This part joins the moving end of a cultured muscle to the ribbon that it pulls. Nothing guides it; the tension on both sides holds it in line.

Datum: the point where the muscle's free length ends, at mid-width on its underside. X runs along the pull toward the ribbon, Z away from the plate below. The muscle covers X 0 to 2 and has 3 × 6 holes at 0.6 mm pitch, centred on X 1. They are 0.35 mm wide in three gel sheets of 0.4 mm, before it shrinks to 1.1 mm thick. The ribbon, 0.8 mm wide and 6 µm thick, is glued on and leaves along X at Z 0.55.

The plate's film lies 1.11 mm under the datum, and the pull slopes toward it at 7.8°. The part travels up to 0.7 mm along X from here and must never touch the film. Upright electrodes stand 5.6 mm ahead of the datum. Pull: 14 mN, under warm medium. Quantity: 80 a year.

With no guide, any offset between muscle and ribbon would tip the part. The ribbon therefore has to leave level with the muscle's middle. A cross bar at the front, 0.7 mm long, has a groove whose floor is at Z 0.55, and its 0.9 mm width centres the 0.8 mm ribbon.

Behind the bar is a base 0.4 mm thick and 3.8 mm wide, with 18 pillars of 0.25 mm. They stand 1.2 mm high to take all three sheets, with chamfered tips. The whole part is 3.6 mm long, which keeps it clear of the electrodes at the end of its travel.

The slope brings the nose closest to the film. A flat underside would leave only about 0.12 mm at full travel, so I relieve the last 1.2 mm by 0.15 mm, which makes it nearly parallel to the film and leaves 0.27 mm.

It is printed in resin on its back, pillars up, with no tooling to pay for. The resin is a light-cured acrylate, which would poison the muscle if left bare, so the washed and cured part is sealed all over with 2 µm of vapour-deposited parylene before any gel is laid on it.

The part in FreeCAD (millimetres):

```python
"""Moving anchor. A floating shoe. The groove in its cross bar centres the ribbon, level with the muscle's middle."""

import FreeCAD as App
import Part
from FreeCAD import Vector

GLUE_PLAY = 0.1  # on the width of the ribbon, in its groove
FINGER_W = 0.8
ANCHOR_W = 3.8
FIXED_L = 2.0
MOVING_L, MOVING_T = 3.6, 0.4
NOSE_L, NOSE_RISE = 1.2, 0.15
BAR_L, BAR_H = 0.7, 0.65
PILLAR_D, PILLAR_H, PILLAR_PITCH = 0.25, 1.2, 0.6
PILLAR_ROWS, PILLAR_COLUMNS = 3, 6
PILLAR_TIP = 0.06  # leads into the gel sheet's holes
MUSCLE_T = 1.1
RIBBON_W = FINGER_W


def pillar_grid():
    return [Vector((i - (PILLAR_ROWS - 1) / 2) * PILLAR_PITCH, (j - (PILLAR_COLUMNS - 1) / 2) * PILLAR_PITCH, 0)
            for i in range(PILLAR_ROWS) for j in range(PILLAR_COLUMNS)]


bar_x = MOVING_L - BAR_L
profile = [(0, -MOVING_T), (MOVING_L - NOSE_L, -MOVING_T), (MOVING_L, NOSE_RISE - MOVING_T),
           (MOVING_L, BAR_H), (bar_x, BAR_H), (bar_x, 0), (0, 0), (0, -MOVING_T)]
wire = Part.makePolygon([Vector(x, -ANCHOR_W / 2, z) for x, z in profile])
anchor = Part.Face(wire).extrude(Vector(0, ANCHOR_W, 0))

groove_w = RIBBON_W + GLUE_PLAY
anchor = anchor.cut(Part.makeBox(BAR_L, groove_w, BAR_H, Vector(bar_x, -groove_w / 2, MUSCLE_T / 2)))

pillar = Part.makeCylinder(PILLAR_D / 2, PILLAR_H, Vector(FIXED_L / 2, 0, 0))
top_edges = [e for e in pillar.Edges if e.BoundBox.ZMin > PILLAR_H - 0.01]
pillar = pillar.makeChamfer(PILLAR_TIP, top_edges)
anchor = anchor.multiFuse([pillar.translated(p) for p in pillar_grid()]).removeSplitter()

result = anchor
Part.show(result)
```
